This is the fixed foot of a 20 kg robot arm. Datum: the vertical turning axis and the underside.

- Stand: four M16 screws on a 276 mm square.
- Turning reducer: flange 252 mm across, seated 140 mm up, 204 mm pilot, fourteen M10 on a 232 mm circle. Its body reaches down to 96 mm.
- Connector box: upright face 175 mm behind the axis, six M6 at 91 mm to each side, 38, 104 and 170 mm up. A 32 mm harness passes from the box up through the reducer.
- Floor plate: 246 mm across, 6 mm thick, five M5 on a 228 mm circle.
- Stop pin: 16 mm thick, swings on a 12 mm dowel 161 mm behind the axis and 134 mm up. It lands on 45 mm rings, 58.4 mm to each side, 158 mm up.
- Earth lug and harness clip: one M6 each in the box face, inside the box. The lug's is 30 mm to one side and 108 mm up, the clip bracket's 24 mm to the other side and 111 mm up.
- Turning shoulder: its skirt, 298 mm across, passes over the throat, 203 mm up at the rim and 194.5 mm up at 133 mm from the axis. A notch in the throat's top marks its zero.
- Loads: 4,900 N m tipping; 54 kN sideways on the pin in a crash.
- Coolant and grinding dust. 800 a year.

Tipping and crash loads both pass through here, and the piece doesn't move, so its weight loads no motor. Ductile iron gives stiffness and toughness, and a sand casting forms the hollow drum, feet and rear throat in one piece.

The drum is about 252 mm across under the reducer. With the 204 mm pilot this leaves a 24 mm wall for the M10 threads. Lower down it swells into four feet, faced to 22 mm under the M16 washers.

The throat at the back does two jobs. Its rear face seats the connector box, and a 17 mm slot in its top holds the stop pin and both rings between solid walls. A drain leads water out of the slot.

One core leaves the inner room and a 116 × 80 mm passage to the box, ample for the harness. The floor plate lies in an 11 mm recess, clear of the stand. Separate holes in the feet hold the casting on the mill's fixture.

CAD program (CadQuery, mm):

```python
"""Base."""

import math
import cadquery as cq

DRAFT = 1.5
STOCK = 3  # on cast faces that are machined
GASKET_GAP = 0.8
MARK_W, MARK_L, MARK_DEPTH = 4, 20, 2
PITCH = {3: 0.5, 4: 0.7, 5: 0.8, 6: 1, 8: 1.25, 10: 1.5, 12: 1.75, 16: 2}
CLEARANCE = {3: 3.4, 4: 4.5, 5: 5.5, 6: 6.6, 8: 9, 10: 11, 12: 13.5, 16: 18}
LEAD_IN = 0.5
CORD = 2
CORD_CHAMFER = 1.4
LOCK_WASHER = (6.4, 11, 0.7)
LUG_T = 1
J1_PILOT = 204
J1_FLANGE_D = 252
J1_FLANGE_T = 18
BASE_CLIP_D = 30
CLIP_REACH = 9
BASE_TOP, BASE_REAR, THROAT_TOP, J1_RELIEF_D = 140, 175, 195, J1_FLANGE_D + 5
FOOT_SQUARE, FOOT_SEAT, FOOT_CORNER, FOOT_R, FOOT_WAIST, FOOT_HOLLOW = 276, 22, 131, 38, 143, 150
FLARE = [(10, 138, 48), (22, 136, 40), (40, 133, 29), (62, 130, 18), (88, 128, 8), (116, 127, 2), (BASE_TOP + STOCK, 126, 0)]  # height, radius, more toward each foot
THROAT = [(10, -STOCK), (BASE_REAR + 5.6, -STOCK), (BASE_REAR + 2, THROAT_TOP), (133, THROAT_TOP, 14), (129, 128, 12), (10, 112)]
THROAT_HALF, THROAT_EDGE = 120, 10
STOP_PIN_T, STOP_PIN_X, STOP_SWING = 16, 161, 23
STOP_PIN_SIDE = [(0, 0, 14), (17, 22, 10), (22, 79, -10), (13, 93, 5)]  # eye, shoulder, neck and head
STOP_PIVOT_D, STOP_PIVOT_L, STOP_PIVOT_Z, STOP_FLOOR, STOP_WELL_L, STOP_DRAIN_D = 12, 35, 134, 119, 90, 10
BUFFER_D = 45
BUFFER_BORE = 25
BUFFER_Z = 158
KEEPER_D = 5
BASE_ROOM = [(0, -STOCK), (107, -STOCK), (104, 101, 6), (0, 101)]
FLOOR_PLATE_D, FLOOR_PLATE_T, FLOOR_PLATE_Z = 246, 6, 11
BOX_MIDDLE = 104
BOX_FLANGE = 8
BASE_ANGLE = 40
ANGLE_T = 2.5
ANGLE_END = 8


def polar(radius, angle):
    return radius * math.cos(math.radians(angle)), radius * math.sin(math.radians(angle))


def ring(diameter, count, start=0):
    return [polar(diameter / 2, start + 360 * k / count) for k in range(count)]


def grid(xs, ys):
    return [(x, y) for x in xs for y in ys]


def polygon(plane, corners):
    """A profile through corners (x, y), each but the first rounded by its third number."""
    profile = cq.Workplane(plane).moveTo(*corners[0])
    for before, corner, after in zip(corners, corners[1:], corners[2:] + corners[:1]):
        if len(corner) == 2:
            profile = profile.lineTo(*corner)
            continue
        p, r = cq.Vector(*corner[:2]), corner[2]
        a, b = (cq.Vector(*before[:2]) - p).normalized(), (cq.Vector(*after[:2]) - p).normalized()
        half = a.getAngle(b) / 2
        start, end = p + a * (r / math.tan(half)), p + b * (r / math.tan(half))
        middle = p + (a + b).normalized() * (r / math.sin(half) - r)
        profile = profile.lineTo(start.x, start.y).threePointArc((middle.x, middle.y), (end.x, end.y))
    return profile.close()


def turned(profile):
    """A solid about z through points (diameter, height)."""
    return cq.Workplane("XZ").polyline([(d / 2, z) for d, z in profile]).close().revolve(360, (0, 0, 0), (0, 1, 0))


def tangents(circles, grow=0):
    """The straight runs (from, to) between each circle of an outline and the next."""
    runs = []
    for (x0, y0, r0), (x1, y1, r1) in zip(circles, circles[1:] + circles[:1]):
        out = math.atan2(y1 - y0, x1 - x0) - math.acos((r0 - r1) / math.hypot(x1 - x0, y1 - y0))
        runs.append([(x + (r + grow) * math.cos(out), y + (r + grow) * math.sin(out)) for x, y, r in ((x0, y0, r0), (x1, y1, r1))])
    return runs


def outline(circles, grow, z):
    runs = tangents(circles, grow)
    wire = cq.Workplane(origin=(0, 0, z)).moveTo(*runs[0][0])
    for (_, b), (c, _) in zip(runs, runs[1:] + runs[:1]):
        wire = wire.lineTo(*b).tangentArcPoint(c, relative=False)
    return wire.close().val()


def blind(at, points, d, depth, drill, deep):
    """Holes finished to d and depth, with the drilled hole running deeper."""
    hole = turned([(0, 0), (d, 0), (d, -depth), (drill, -depth), (drill, -deep), (0, -deep - 0.18 * drill)]).val()
    return at.pushPoints(points).eachpoint(lambda loc: hole.moved(loc), True)


def tapped(at, points, size, length, grip):
    """Tapped holes for screws whose heads bear grip above the face."""
    pitch = PITCH[size]
    depth = math.ceil(length - grip + 2 * pitch)
    return blind(at, points, size, depth, round(size - pitch + 0.01, 1), depth + 2 * pitch)


BOX_SEAT = cq.Workplane("YZ", origin=(BASE_REAR, 0, BOX_MIDDLE))
FLANK_LOW, FLANK_HIGH = (polar(math.hypot(x, y), math.degrees(math.atan2(y, x)) - STOP_SWING) for x, y in tangents(STOP_PIN_SIDE, BUFFER_D / 2)[1])  # a ring whose middle is on this line touches the tipped pin
BUFFER_Y = FLANK_LOW[0] + (BUFFER_Z - STOP_PIVOT_Z - FLANK_LOW[1]) * (FLANK_HIGH[0] - FLANK_LOW[0]) / (FLANK_HIGH[1] - FLANK_LOW[1])
BUFFER_LEDGE = BUFFER_Z - BUFFER_D / 2
KEEPER_Y = BUFFER_Y + (BUFFER_BORE - KEEPER_D - 1) / 2  # a set screw reaches through each ring and keeps it in its corner

# throat
slope = math.tan(math.radians(DRAFT))
lean = 210 * slope
flanks = (
    cq.Workplane("YZ")
    .polyline([(-THROAT_HALF, -5), (THROAT_HALF, -5), (THROAT_HALF - lean, 205), (lean - THROAT_HALF, 205)])
    .close()
    .extrude(300, both=True)
)
throat = (
    polygon("XZ", THROAT)
    .extrude(THROAT_HALF + 5, both=True)
    .intersect(flanks)
    .edges()
    .filter(lambda e: abs(e.Center().y) > 100 and e.Center().z > 110 and e.Center().x < BASE_REAR)
    .fillet(THROAT_EDGE)
)

# the drum swells into the four feet
drum = cq.Solid.makeLoft([
    cq.Workplane(origin=(0, 0, z))
    .spline([polar(radius + lobe * math.sin(math.radians(2 * a)) ** 6, a) for a in range(0, 360, 9)], periodic=True, makeWire=True)
    .val()
    for z, radius, lobe in FLARE
])

waist = FOOT_WAIST + FOOT_HOLLOW
foot = [c for k in range(4) for c in ((*polar(waist, 90 * k), -FOOT_HOLLOW), (*polar(FOOT_CORNER * math.sqrt(2), 90 * k + 45), FOOT_R))]
foot_top = FOOT_SEAT + STOCK
feet = (
    cq.Workplane(obj=cq.Solid.makeLoft([outline(foot, STOCK * slope, -STOCK), outline(foot, -foot_top * slope, foot_top)], True))
    .faces(">Z")
    .edges()
    .fillet(4)
)

# room inside, with its window to the rear
room = polygon("XZ", BASE_ROOM).revolve(360, (0, 0, 0), (0, 1, 0))
window = cq.Workplane("YZ", origin=(60, 0, 56)).rect(116, 80).extrude(BASE_REAR - 40).edges("|X").fillet(16)

base = (
    cq.Workplane(obj=drum)
    .union(feet)
    .union(throat)
    .cut(room.union(window))
    .intersect(cq.Workplane().box(2 * BASE_REAR, 2 * BASE_REAR, THROAT_TOP + 5, centered=(True, True, False)))
    .cut(cq.Workplane(origin=(0, 0, BASE_TOP)).circle(J1_RELIEF_D / 2).extrude(70))
)

# stop pin's slot and well
for length, radius, floor in ((2 * BUFFER_Y + BUFFER_D + 1.2, 6.5, BUFFER_LEDGE), (STOP_WELL_L, 8.2, STOP_FLOOR)):
    base = base.cut(
        cq.Workplane(origin=(STOP_PIN_X, 0, floor))
        .rect(STOP_PIN_T + 1, length)
        .extrude(THROAT_TOP + 1 - floor)
        .edges("|Z")
        .fillet(radius)
    )

# floor recess and reducer seat
recess_d = FLOOR_PLATE_D + 2
base = base.cut(turned([(0, -5), (recess_d + 2 * LEAD_IN, -5), (recess_d + 2 * LEAD_IN, 0), (recess_d, LEAD_IN), (recess_d, FLOOR_PLATE_Z), (0, FLOOR_PLATE_Z)]))
lead = CORD * CORD_CHAMFER
base = base.cut(
    turned([(0, 5), (J1_PILOT + 2 * lead, 5), (J1_PILOT + 2 * lead, 0), (J1_PILOT, -lead), (J1_PILOT, -42), (0, -42)])
    .translate((0, 0, BASE_TOP))
)

# foot bolts
base = (
    base.copyWorkplane(cq.Workplane(origin=(0, 0, FOOT_SEAT + 8)))
    .pushPoints(grid(*[(-FOOT_SQUARE / 2, FOOT_SQUARE / 2)] * 2))
    .cboreHole(CLEARANCE[16], 32, 8)
)

# tooling holes hold it on the mill's fixture
base = base.cut(
    cq.Workplane().pushPoints([(-149, -110), (-149, 110), (110, -149), (110, 149)]).circle(8 / 2).extrude(FOOT_SEAT + STOCK)
)

# stop pin's pivot, the well's drain and the keepers of the buffers
base = base.cut(
    blind(cq.Workplane("YZ", origin=(BASE_REAR, 0, STOP_PIVOT_Z)), [(0, 0)], STOP_PIVOT_D, STOP_PIVOT_L + 0.5, STOP_PIVOT_D - 0.2, STOP_PIVOT_L + 2.5)
)
base = base.cut(
    cq.Workplane("XZ", origin=(STOP_PIN_X, THROAT_HALF, STOP_FLOOR + STOP_DRAIN_D / 2 + 0.5))
    .circle(STOP_DRAIN_D / 2)
    .extrude(THROAT_HALF - STOP_WELL_L / 2 + 4)
)
base = base.cut(
    cq.Workplane("YZ", origin=(STOP_PIN_X + STOP_PIN_T / 2, 0, BUFFER_Z))
    .pushPoints([(-KEEPER_Y, 0), (KEEPER_Y, 0)])
    .circle(KEEPER_D / 2)
    .extrude(BASE_REAR - STOP_PIN_X - STOP_PIN_T / 2)
)

# zero mark: a notch along the radius
base = base.cut(
    cq.Workplane(origin=(0, 0, THROAT_TOP - MARK_DEPTH))
    .center(*polar(MARK_L / 2 - 165, 202))
    .slot2D(MARK_L + MARK_W, MARK_W, 202)
    .extrude(MARK_DEPTH + 2 * STOCK)
)

# tapped holes
floor_face = cq.Workplane(cq.Plane(origin=(0, 0, FLOOR_PLATE_Z), xDir=(1, 0, 0), normal=(0, 0, -1)))
base = base.cut(tapped(floor_face, ring(228, 5, 36), 5, 16, FLOOR_PLATE_T + GASKET_GAP))
base = base.cut(tapped(cq.Workplane(origin=(0, 0, BASE_TOP)), ring(232, 14, 23), 10, 25, J1_FLANGE_T - 10))  # their heads lie flush, under the turning shoulder's skirt
base = base.cut(tapped(BOX_SEAT, grid((-91, 91), (-66, 0, 66)), 6, 20, BOX_FLANGE - 2 + GASKET_GAP))
base = base.cut(tapped(BOX_SEAT, [(30, 4)], 6, 12, LUG_T + LOCK_WASHER[2]))  # earths the base past the box's gaskets
base = base.cut(tapped(BOX_SEAT, [(-BASE_CLIP_D / 2 - CLIP_REACH, 79 + BASE_ANGLE - ANGLE_END - BOX_MIDDLE)], 6, 12, ANGLE_T))  # the angle of the clip in the tunnel

result = base
```
